This wall is the left side of a tracked mower's welded frame; 1,000 are needed a year. Datum: x forward, z up from the ground, y outboard from the wall's outer face. A track beam's top lies at z = 142, from y = 45 outward and x = -350 to 305; it pushes up with 736 N at y = 89, three times that on bumps. A cross tie passes at x = -350 to -310, z = 146 to 176. A gear motor bears on the outer face, its shaft at (-226, 290), with M8 threads 47 to either side and 20 below, and 21 to either side and 46 below; its 118 mm body passes through 54 above the shaft, and the unit must shift 2 mm each way. Pivot bosses with 24 mm spigots sit at (5, 308) and (281, 308). Actuator lugs, a box and a cover post stand at z = 336, up to 35 mm inboard. An M8 bolt holds the box at x = -361, 21 mm inboard, and an M6 bolt holds the post at x = -120, 23 mm inboard. Cranks turn 49 mm inboard; the pins screwed through their ends reach out to 40 mm inboard and swing up past z = 336. Cross members join at both ends.

The wall must carry an outboard track and give flat seats on top, so it is one 4 mm S235 sheet, laser cut and folded twice: a 65 mm shelf outward at the foot and a 37 mm flange inward at the top. The shelf lies on the beam and overlaps it by 20 mm for the weld. The track's 65 N m bends the shelf along the 495 mm of fold left beside the tie's cutout: 65,500 / (495 × 4² / 6) = 50 MPa, or 150 MPa on a threefold bump, below the 235 MPa yield.

The flange holds the lugs, box and post, and stays 12 mm clear of the cranks, but only 3 mm clear of the ends of their pins. A notch open at the top lets the motor body through, with 3 mm round it for the 2 mm shift. It parts the flange. The motor's M8 bolts have 12 mm holes for the same shift. The boss holes are 24.2 mm, so the spigots locate the bosses for welding.

The model, in build123d:

```python
"""Left wall. Its outer face is y = 0. The top flange is parted by the notch for the drive motor; the cross tie lies on the shelf's rear end."""

import math
from build123d import *

X, Y, Z = Vector(1, 0, 0), Vector(0, 1, 0), Vector(0, 0, 1)
CUT = Mode.SUBTRACT
COVER_T = 2
DECK_T = 3
FRAME_T = 4
YOKE_T = 5
PLATE_T = 6
BEND_R = {COVER_T: 2, DECK_T: 3, FRAME_T: 4, YOKE_T: 5, PLATE_T: 8}
CLEAR = {3: 3.4, 4: 4.5, 6: 6.6, 8: 9, 10: 11}
SPROCKET_X = -226
SPROCKET_Z = 290
BEAM_TOP = 142
BEAM_WEB_REAR = -350
WALL_Y, WALL_TOP, WALL_FLANGE, WALL_REAR, WALL_FRONT, WALL_ARM_Z = 315, 336, 37, -382, 394, 252
SHELF_Y, SHELF_TOP, SHELF_REAR, SHELF_FRONT = 380, BEAM_TOP + FRAME_T, BEAM_WEB_REAR, 185
CROSS_TIE = (40, 30, 3)
MOTOR_RISE = 54
MOTOR_D = 114
GEAR_BOLTS = [(-47, -20), (47, -20), (-21, -46), (21, -46)]
GEAR_FLOAT = 2  # the case floats so far on its bolts, which are tightened last, once a bearing farther outboard has centred the shaft
PIVOT_Z, FRONT_PIVOT_X, REAR_PIVOT_X = 308, 281, 5
BOSS_SPIGOT_D = 24
BOX_BOLT_TOP = (-361, 294)
POST_STUD = (-157, 292)
POST_BOLT_X = -120


def at_x(x):
    """The plane across the machine at x; u is y, v is z."""
    return Plane((x, 0, 0), x_dir=Y, z_dir=X)


def at_y(y):
    """The plane along the machine at y; u is x, v is z."""
    return Plane((0, y, 0), x_dir=X, z_dir=-Y)


def at_z(z):
    return Plane.XY.offset(z)


def rounded_edges(points, closed=True):
    """Lines through (u, v) or (u, v, radius), with an arc at each corner that has a radius."""
    corners, spots = [], [Vector(p[0], p[1]) for p in points]
    for k, (point, spot) in enumerate(zip(points, spots)):
        if len(point) == 2 or not point[2]:
            corners.append([spot])
            continue
        back, on = (spots[k - 1] - spot).normalized(), (spots[(k + 1) % len(spots)] - spot).normalized()
        half = math.acos(back.dot(on)) / 2
        reach, rise = point[2] / math.tan(half), point[2] / math.sin(half) - point[2]
        corners.append([spot + back * reach, spot + (back + on).normalized() * rise, spot + on * reach])
    edges = []
    for corner, following in zip(corners, corners[1:] + corners[:closed]):
        if len(corner) == 3:
            edges.append(Edge.make_three_point_arc(*corner))
        if (following[0] - corner[-1]).length > 1e-6:
            edges.append(Edge.make_line(corner[-1], following[0]))
    return edges


def outline(plane, points):
    return plane * Face(Wire(rounded_edges(points)))


def folded(plane, line, t):
    """The section of a bent sheet, which lies on the left of the line."""
    spots, r = [Vector(*p) for p in line], BEND_R[t]
    ways = [(b - a).normalized() for a, b in zip(spots, spots[1:])]
    near, far = [], []
    for spot, before, after in zip(spots, ways[:1] + ways, ways + ways[-1:]):
        across, turn = spot + Z.cross(before + after) * (t / (1 + before.dot(after))), round(before.cross(after).Z, 6)
        near.append((spot.X, spot.Y, turn and r + t * (turn > 0)))
        far.append((across.X, across.Y, turn and r + t * (turn < 0)))
    return outline(plane, near + far[::-1])


def disc(plane, centre, d):
    return plane * Pos(*centre) * Face(Wire.make_circle(d / 2))


def holes(plane, centres, d, reach=20):
    """Holes through what lies within reach of the plane."""
    extrude([disc(plane, centre, d) for centre in centres], reach, both=True, mode=CUT)


def block(x0, x1, y0, y1, z0, z1, radius=0, mode=Mode.ADD):
    box = Solid.make_box(x1 - x0, y1 - y0, z1 - z0, Plane((x0, y0, z0)))
    add(box.fillet(radius, box.edges()) if radius else box, mode=mode)


motor_z, notch_r, tie_top = SPROCKET_Z + MOTOR_RISE, MOTOR_D / 2 + 3 + GEAR_FLOAT, SHELF_TOP + CROSS_TIE[1] + 0.3
with BuildPart() as wall:
    section = folded(at_x(WALL_REAR), [(SHELF_Y - WALL_Y, SHELF_TOP), (0, SHELF_TOP), (0, WALL_TOP), (-WALL_FLANGE, WALL_TOP)], FRAME_T)
    extrude(section, WALL_FRONT - WALL_REAR, X)
    extrude(outline(at_y(0), [(WALL_REAR, WALL_TOP + 1), (WALL_REAR, 225, 20), (SHELF_REAR, tie_top), (SHELF_REAR, BEAM_TOP - 1), (SHELF_FRONT, BEAM_TOP - 1),
                              (SHELF_FRONT, 180, 20), (SHELF_FRONT + 20, WALL_ARM_Z, 25), (WALL_FRONT, WALL_ARM_Z), (WALL_FRONT, WALL_TOP + 1)]),
            100, both=True, mode=Mode.INTERSECT)
    block(SHELF_REAR - 1, SHELF_REAR + CROSS_TIE[0], -2 * FRAME_T, BEND_R[FRAME_T] + 2, BEAM_TOP - 1, tie_top, mode=CUT)
    extrude(outline(at_y(0), [(SPROCKET_X - notch_r, motor_z), (SPROCKET_X - notch_r, motor_z - notch_r, 40),
                              (SPROCKET_X + notch_r, motor_z - notch_r, 40), (SPROCKET_X + notch_r, motor_z)]), 50, both=True, mode=CUT)
    holes(at_y(0), [(SPROCKET_X + u, SPROCKET_Z + v) for u, v in GEAR_BOLTS], 8 + 2 * GEAR_FLOAT)
    holes(at_y(0), [(FRONT_PIVOT_X, PIVOT_Z), (REAR_PIVOT_X, PIVOT_Z)], BOSS_SPIGOT_D + 0.2)
    holes(at_z(WALL_TOP), [(BOX_BOLT_TOP[0], BOX_BOLT_TOP[1] - WALL_Y)], CLEAR[8])
    holes(at_z(WALL_TOP), [(POST_BOLT_X, POST_STUD[1] - WALL_Y)], CLEAR[6])

result = wall.part
```
